- Clamps a cylindrical ball nut against a shoulder inside an aluminium carriage, so that the nut can't shift when thrust reverses.
- Datum: the nut's end face, z = 0. It is 28 mm in diameter with a 0.5 mm chamfer.
- The carriage has an M30 × 1 thread from z = 0 to its end face at z = 10. Nothing may stand beyond that face.
- A 16 mm ball screw turns through the middle and mustn't be touched.
- Thrust on the ring: 7,000 N, reversing. Thread locker is used.
- It must come out again for service, with access only from the end.
- Greasy, enclosed surroundings. 1,500 a year.

A round part with a fine thread is lathe work, and free-cutting steel gives clean threads. It is blackened against rust.

The ring is 9.5 mm long and so stays inside the carriage. A plain nose, 27.5 mm in diameter and 2 mm long, presses on the nut before the thread begins. That leaves 5.25 mm of full thread. The aluminium around it is the weaker side: 7,000 / (π × 30 × 5.25 / 2) = 28 MPa in shear.

The 18 mm bore clears the screw by 1 mm all round. With no room for a hexagon, four holes 3 mm wide and 4 mm deep on a 23.5 mm circle take a pin spanner from the end. A 1 mm chamfer finishes the outer edge.

The model, in build123d:

```python
"""Nut ring."""

from build123d import *

SCREW_WAY = 18
NUT_D = 28
RING_D = 30
RING_L = 9.5
RING_NOSE = 2
RING_PINS = 23.5
RING_CHAMFER = 1
PIN_HOLE, PIN_ANGLE = (3, 4), 25  # for a pin spanner: diameter, depth
ABOVE, BELOW = (Align.CENTER, Align.CENTER, Align.MIN), (Align.CENTER, Align.CENTER, Align.MAX)
NUT_RING = (RING_D, RING_L, RING_NOSE, NUT_D - 0.5, SCREW_WAY, RING_L, RING_PINS)


def sink(d, depth):
    """A flat-bottomed hole under each current location."""
    Cylinder(d / 2, depth, align=BELOW, mode=Mode.SUBTRACT)


def turned(*profile):
    """A round piece from its half section of (radius, z)."""
    with BuildPart() as piece:
        with BuildSketch(Plane.XZ):
            Polygon(*profile, align=None)
        revolve(axis=Axis.Z)
    return piece.part


def threaded_ring(d, length, nose, nose_d, bore, depth, pins):
    """A fine-threaded plug whose plain nose, at z = 0, clamps; four holes take a pin spanner."""
    with BuildPart() as ring:
        add(turned((0, 0), (nose_d / 2, 0), (nose_d / 2, nose), (d / 2, nose + (d - nose_d) / 2),
                   (d / 2, length - RING_CHAMFER), (d / 2 - RING_CHAMFER, length), (0, length)))
        Cylinder(bore / 2, depth, align=ABOVE, mode=Mode.SUBTRACT)
        with Locations((0, 0, length)), PolarLocations(pins / 2, 4, PIN_ANGLE):
            sink(*PIN_HOLE)
    return ring.part


result = threaded_ring(*NUT_RING)
```
